Lower half of the sealed chassis of a 6.6 kg robotic mower. Datum: ground under the rear axle; y aft, z up, mm.

- Wheel drives: axis y 0, z 101.5. Each is 36 in diameter and reaches 90 inward from a face at x ±98, with a 50 square plate, screws on a 38 square and a 37 x 2 O-ring. Load: 65 N, 52 outboard of that face.
- Caster: 8 mm stem at y -250, turning and sliding 8 between its fork and a clip, in two bushes, 11 outside, between z 75.5 and 102. A rubber boot grips the outside of their tower from z 96 up and shuts the bore off from the inside.
- Cutter: a 58 cylinder slides vertically at y -103. Its guide drum stands at z 81, with four screws on radius 42. Under the drum a rubber wiper ring, 65.8 outside and squeezed from 2.5 to 2 high, seals on the cylinder.
- Lid: lands at z 134 on a 5 mm foam cord.
- Body: two rubber posts at (±48, -248), feet at z 116. Their 18 mm spigots must stop after 4 aft and 2 sideways or forward, and the body's underside round them, at z 141, after 1.5 down.
- Inside: circuit boards at z 88; a 0.41 kg steel bar at y -205.
- Wet grass, IPX4; 40,000 a year.

One part has to hold drives, caster and cutter in line and keep water out, so I mould it in glass-filled polypropylene with 3.5 mm walls. The room is 144 mm wide, enough for both motors end to end with 16 mm between them, and narrows to 44 mm round the caster.

Each drive sits in a tube 26 mm long on the side wall, with its four screw bosses blended in. The wheel's 65 × 52 = 3,380 N mm pulls two screws, 38 mm from the other pair, with 44 N each. Two mould slides form the sockets.

The rim is 5.7 mm thick and carries a 3.4 mm deep groove, which squeezes the cord by a third. The lid's screw bosses stand outside it, so their holes can't leak inward.

A ribbed tower holds the caster's bushes in two seats, each 10 mm deep. Outriggers carry the front posts in drained wells, whose walls are the body's stops. Low ribs stiffen the floor.

The part in CadQuery (millimetres):

```python
"""Tub."""

import math
import cadquery as cq


def slope(degrees):
    return math.tan(math.radians(degrees))


def polar(r, degrees, y=0):
    return r * math.cos(math.radians(degrees)), y + r * math.sin(math.radians(degrees))


def pairs(*spots):
    """Each place and its mirror image in x."""
    return [(side * x, *rest) for x, *rest in spots for side in (1, -1)]


def whole(half):
    """A symmetric outline from its half at +x."""
    return [*half, *((-x, *rest) for x, *rest in reversed(half) if x)]


def rect(x0, x1, y0, y1, r=0):
    return [(x0, y0, r), (x1, y0, r), (x1, y1, r), (x0, y1, r)]


WALL = 2.5  # of most mouldings
SKIN = 3  # of the body shell and the hood
COVE, ROOT = WALL / 2, 0.8  # radii inside the corners between walls, and at the roots of ribs and bosses
AXLE_Z = 101.5
SPINDLE_Y = -103  # knob, cam and blade spindle
CASTER_Y = -250
SHOULDER_Z = 144
BUMP_AFT, BUMP_SIDE, BUMP_DOWN = 4, 2, 1.5  # the body's stroke to its stops: aft, sideways or forward, and down
CUP_R = 29
DRUM_SCREWS = [polar(42, a, SPINDLE_Y) for a in (30, 150, 235, 305)]
DRUM_Z = 81
DRUM_EAR_Z = 92
FLOOR_Z, RIM_Z, TUB_WALL = 75.5, 134, 3.5
TUB = whole([(22, -272, 18), (22, -226, 12), (72, -196, 16), (72, 78, 14)])  # the inside, at the rim
RIM_WIDE = 10.2
CORD_AT = 5.2
CORD_GROOVE = 3.4
DECK_SCREWS = [(0, -283.4), *pairs((58, -218.4), (84, -176), (84, -110), (84, -42), (84, 62), (39, 89))]
POST_H = 20
FRONT_POSTS = pairs((48, -248))
SPIGOT_D, SPIGOT_Z = 18, 136  # the shell stands on each front post by a spigot, which the well round it stops
WELL_FLOOR_Z = SPIGOT_Z - POST_H
BOARD_Z = 88
MAIN_SCREWS = pairs((63, 26), (62, 69))
MAIN_PROPS = pairs((15, 25), (15, 71))
VISION_AT, VISION_HOLES = (0, -172), pairs((21, -15), (21, 15))
SHELVES_Y = (-110, -40)
LANE_Z = 125
WEIGHT_Y = -205
WEIGHT_Z = 82
WEIGHT_SCREWS, WEIGHT_SOCKET = pairs((25, WEIGHT_Y)), (9.5, 18)  # a boss of the tub stands in each counterbore: diameter and depth
SOCKET_X = 98
CORNERS = pairs((19, 19), (19, -19))
GLAND_DEEP = 1.55
DROP = 8
BUSH_Z = 102
BUSH_SEAT = DROP + 2  # longer than the drop, so that fork and clip keep both bushes in
SMALL, LARGE, HEAVY, PIN_DRAFT = (2.3, 6.2), (2.8, 7.4), (3.35, 8.6), 0.65
PILOT, BOSS = range(2)


def sketch(corners, grow=0, z=0):
    """A level outline from corners (x, y) or (x, y, radius), with its edges moved outward by grow."""
    points = [cq.Vector(c[0], c[1], z) for c in corners]
    hand = math.copysign(1, sum(a.cross(b).z for a, b in zip(points, points[1:] + points[:1])))
    bends = []
    for k, corner in enumerate(corners):
        into = (points[k] - points[k - 1]).normalized()
        out = (points[(k + 1) % len(points)] - points[k]).normalized()
        turn = math.atan2(into.cross(out).z, into.dot(out))
        tip = points[k] + (into + out).cross(cq.Vector(0, 0, hand)) * (grow / (1 + into.dot(out)))
        r = max(corner[2] + grow * math.copysign(1, turn * hand), 0.2) if len(corner) > 2 and corner[2] else 0
        run = r * abs(math.tan(turn / 2))
        middle = tip + (out - into).normalized() * (r / math.cos(turn / 2) - r) if r else None
        bends.append((tip - into * run, middle, tip + out * run))
    edges = []
    for (start, middle, end), (following, *_) in zip(bends, bends[1:] + bends[:1]):
        if middle is not None:
            edges.append(cq.Edge.makeThreePointArc(start, middle, end))
        if (following - end).Length > 1e-6:
            edges.append(cq.Edge.makeLine(end, following))
    return cq.Wire.assembleEdges(edges)


def pad(corners, z0, z1, draft=1.0, grow=0):
    """An extrusion that narrows by its draft from z0 to z1."""
    return cq.Solid.makeLoft([sketch(corners, grow, z0), sketch(corners, grow - abs(z1 - z0) * slope(draft), z1)], True)


def peg(at, d, z0, z1, draft=1.0):
    """A round boss or hole that narrows by its draft from z0 to z1."""
    height, base = abs(z1 - z0), cq.Vector(at[0], at[1], min(z0, z1))
    if not draft:
        return cq.Solid.makeCylinder(d / 2, height, base)
    radii = (d / 2, d / 2 - height * slope(draft))
    low, high = radii if z1 > z0 else radii[::-1]
    return cq.Solid.makeCone(low, high, height, base)


def rib(a, b, z0, z1, thick=1.6, draft=0.6):
    """A rib from a to b, of that thickness at its root z0."""
    along = (cq.Vector(*b) - cq.Vector(*a)).normalized() * (thick / 2)
    x, y = along.x, along.y
    return pad([(a[0] + y, a[1] - x), (b[0] + y, b[1] - x), (b[0] - y, b[1] + x), (a[0] - y, a[1] + x)], z0, z1, draft)


def spun(corners, at=(0, 0)):
    """A half section (radius, height) revolved about z."""
    turned = cq.Workplane("XZ").polyline(corners).close().revolve(360, (0, 0, 0), (0, 1, 0))
    return turned.translate((at[0], at[1], 0)).val()


def dished(solid, r):
    """The solid with the edges of its lowest face rounded."""
    return cq.Workplane(obj=solid).faces("<Z").edges().fillet(r).val()


def feet(part, z):
    """The edges at which walls, ribs and bosses stand on the level face at this height, or hang from it."""
    level = part.faces("|Z").filter(lambda f: abs(f.Center().z - z) < 0.001).val()
    return [e for wire in level.innerWires() for e in wire.Edges()]


def footed(solid, z, r):
    """The solid with a fillet round its foot, on a thin sole that lies within the wall at this height."""
    box = solid.BoundingBox()
    sole = cq.Workplane("XY", origin=(box.center.x, box.center.y, z)).rect(box.xlen + 2 * r + 0.6, box.ylen + 2 * r + 0.6).extrude(-0.3)
    joined = sole.union(solid)
    return joined.newObject(feet(joined, z)).fillet(r).val()


def both_sides(*solids):
    return [*solids, *(s.mirror("YZ") for s in solids)]


def group(solids):
    return cq.Workplane("XY").newObject(solids)


AXLE = cq.Plane(origin=(SOCKET_X, 0, AXLE_Z), xDir=(0, 1, 0), normal=(1, 0, 0))  # the left socket's face
TUB_FLOOR, TUB_COVE = FLOOR_Z + TUB_WALL, TUB_WALL / 2
VISION_SCREWS = [(VISION_AT[0] + x, VISION_AT[1] + y) for x, y in VISION_HOLES]


def socket_holes():
    bore = spun([(0, 1), (20.95, 1), (20.9, -GLAND_DEEP), (18.9, -GLAND_DEEP), (18.6, -30), (0, -30)])
    holes = [bore, *(peg(at, HEAVY[PILOT], 1, -22, PIN_DRAFT) for at in CORNERS)]
    return [hole.moved(cq.Location(AXLE)) for hole in holes]


def drive_socket():
    """A tube with a screw boss at each corner, blended into it."""
    tube, boss, blend = 22.2, HEAVY[BOSS] / 2 + 0.2, 0.9  # radii
    far = math.hypot(*CORNERS[0])
    # Angle between a boss and the centres of the blends beside it
    spread = math.degrees(math.acos((far**2 + (tube + blend) ** 2 - (boss + blend) ** 2) / (2 * far * (tube + blend))))
    outline = cq.Workplane(AXLE).workplane(offset=-26).moveTo(*polar(tube, spread - 45))
    for a in (45, 135, 225, 315):
        centre = cq.Vector(*polar(far, a))
        first, last = (
            centre + (cq.Vector(*polar(tube + blend, a + s)) - centre) * (boss / (boss + blend)) for s in (-spread, spread)
        )
        outline = (
            outline.threePointArc(polar(tube, a - 45), polar(tube, a - spread))
            .tangentArcPoint(first, relative=False)
            .threePointArc(polar(far + boss, a), last)
            .tangentArcPoint(polar(tube, a + spread), relative=False)
        )
    return outline.close().extrude(26, taper=0.6).val()


def round_socket(edge):
    """Whether an edge is part of the seam between a drive socket and the tub's wall."""
    b = edge.BoundingBox()
    near, far = sorted((abs(b.xmin), abs(b.xmax)))
    return near > 73 and far < 77 and b.ymin > -25 and b.ymax < 25 and b.zmax < 126 and b.zlen > 0.01


def stroke(at, d):
    """The room in which something of this diameter moves with the body."""
    r = d / 2 + BUMP_SIDE
    return rect(at[0] - r, at[0] + r, at[1] - r, at[1] + d / 2 + BUMP_AFT, r)


def stand(solid):
    return footed(solid, TUB_FLOOR, ROOT)


board_bosses, well_top = [*MAIN_SCREWS, *VISION_SCREWS], SHOULDER_Z - SKIN - BUMP_DOWN
caster, (x, y), ledge = (0, CASTER_Y), FRONT_POSTS[0], RIM_Z - 5.7

tub = cq.Workplane(obj=dished(pad(TUB, RIM_Z, FLOOR_Z, 1, TUB_WALL), TUB_WALL + TUB_COVE))
tub = tub.union(pad(TUB, RIM_Z, ledge, 1, RIM_WIDE))
tub = tub.newObject(feet(tub, ledge)).fillet(TUB_COVE)
tub = tub.union(group([peg(at, LARGE[BOSS] + 0.4, RIM_Z, RIM_Z - 14) for at in DECK_SCREWS]))

# Outriggers for the front posts, whose wells stop the body
well = [pad(stroke((x, y), SPIGOT_D), RIM_Z, z, 1, 2.8) for z in (WELL_FLOOR_Z - 3, well_top)]
arm = pad(rect(30, x, y - 12, y + 12), RIM_Z, RIM_Z - 3.5)
tub = tub.union(group(both_sides(arm, *well, rib((23, y), (x - 12, y), RIM_Z - 3, WELL_FLOOR_Z - 2, 2.4))))

# Sockets for the drives
tub = tub.union(group(both_sides(drive_socket())))
tub = tub.edges().filter(round_socket).fillet(ROOT)

groove = pad(TUB, RIM_Z, RIM_Z - CORD_GROOVE, 2, CORD_AT + 2.8).cut(pad(TUB, RIM_Z - CORD_GROOVE, RIM_Z, 2, CORD_AT - 2.65))
tub = tub.cut(
    group(
        [
            dished(pad(TUB, RIM_Z, TUB_FLOOR), TUB_COVE),
            pad(TUB, RIM_Z, RIM_Z - 1, 30, 0.4),
            dished(groove, COVE),
            *both_sides(*socket_holes()),
        ]
    )
)

# The caster's tower, the wiper's seat, and bosses for the drum and the boards
tower = footed(peg(caster, 18.4, TUB_FLOOR, BUSH_Z), TUB_FLOOR, TUB_COVE)
webs = [rib(polar(7, a, CASTER_Y), polar(22.3, a, CASTER_Y), TUB_FLOOR, BUSH_Z - 7, 2.2) for a in (0, 90, 180)]
tub = tub.union(group([tower, *webs]))
drum_bosses = [stand(peg(at, LARGE[BOSS] + 0.3, TUB_FLOOR, DRUM_EAR_Z)) for at in DRUM_SCREWS]
tub = tub.union(group([peg((0, SPINDLE_Y), 71, TUB_FLOOR, DRUM_Z), *drum_bosses]))
tub = tub.union(
    group([stand(peg(at, d, TUB_FLOOR, BOARD_Z)) for spots, d in ((board_bosses, SMALL[BOSS] + 0.3), (MAIN_PROPS, 3.4)) for at in spots])
)
tub = tub.union(group([stand(rib((-71.3, v), (71.3, v), TUB_FLOOR, TUB_FLOOR + 4, 1.9)) for v in (-146, -52, -24, 48)]))

# The nose weight is drawn down onto two ribs; their bosses locate it
weight_boss = WEIGHT_Z + WEIGHT_SOCKET[1] - 0.5
tub = tub.union(
    group(
        [
            stand(peg((u, v), HEAVY[BOSS] + 0.3, TUB_FLOOR, weight_boss).fuse(rib((u, v - 11), (u, v + 11), TUB_FLOOR, WEIGHT_Z, 2.4)))
            for u, v in WEIGHT_SCREWS
        ]
    )
)
tub = tub.cut(group([peg(at, HEAVY[PILOT], weight_boss, TUB_FLOOR, PIN_DRAFT) for at in WEIGHT_SCREWS]))

# Two shelves with a horn carry the sensor leads along the wall
shelves = [rib((44, v), (72.5, v), TUB_FLOOR, LANE_Z - 2.2, 2.2) for v in SHELVES_Y]
horns = [peg((44, v), 4.4, TUB_FLOOR, RIM_Z - 2, 0.6) for v in SHELVES_Y]
tub = tub.union(group([*shelves, *horns]))

tub = tub.cut(
    group([peg((0, SPINDLE_Y), 2 * CUP_R + 8.8, DRUM_Z, TUB_FLOOR, 0), peg((0, SPINDLE_Y), 2 * CUP_R + 5, FLOOR_Z, DRUM_Z, 0)])
)
low, high = FLOOR_Z + BUSH_SEAT, BUSH_Z - BUSH_SEAT
tub = tub.cut(
    group([spun([(0, FLOOR_Z), (5.5, FLOOR_Z), (5.5, low), (5, low), (5.2, high), (5.5, high), (5.5, BUSH_Z), (0, BUSH_Z)], caster)])
)
tub = tub.cut(
    group(
        [peg(at, LARGE[PILOT], RIM_Z, RIM_Z - 12, PIN_DRAFT) for at in DECK_SCREWS]
        + [peg(at, LARGE[PILOT], DRUM_EAR_Z, TUB_FLOOR, PIN_DRAFT) for at in DRUM_SCREWS]
    )
)
tub = tub.cut(
    group(
        [peg(at, SMALL[PILOT], BOARD_Z, TUB_FLOOR, PIN_DRAFT) for at in board_bosses]
        + [dished(pad(stroke(at, SPIGOT_D), well_top, WELL_FLOOR_Z), COVE) for at in FRONT_POSTS]
    )
)
tub = tub.cut(
    group(
        [peg(at, 5.5, WELL_FLOOR_Z - 3, WELL_FLOOR_Z, 0) for at in FRONT_POSTS]
        + [peg((u, v + 9.6), 3, WELL_FLOOR_Z - 3, WELL_FLOOR_Z + 1, 0) for u, v in FRONT_POSTS]
    )
)

result = tub
```
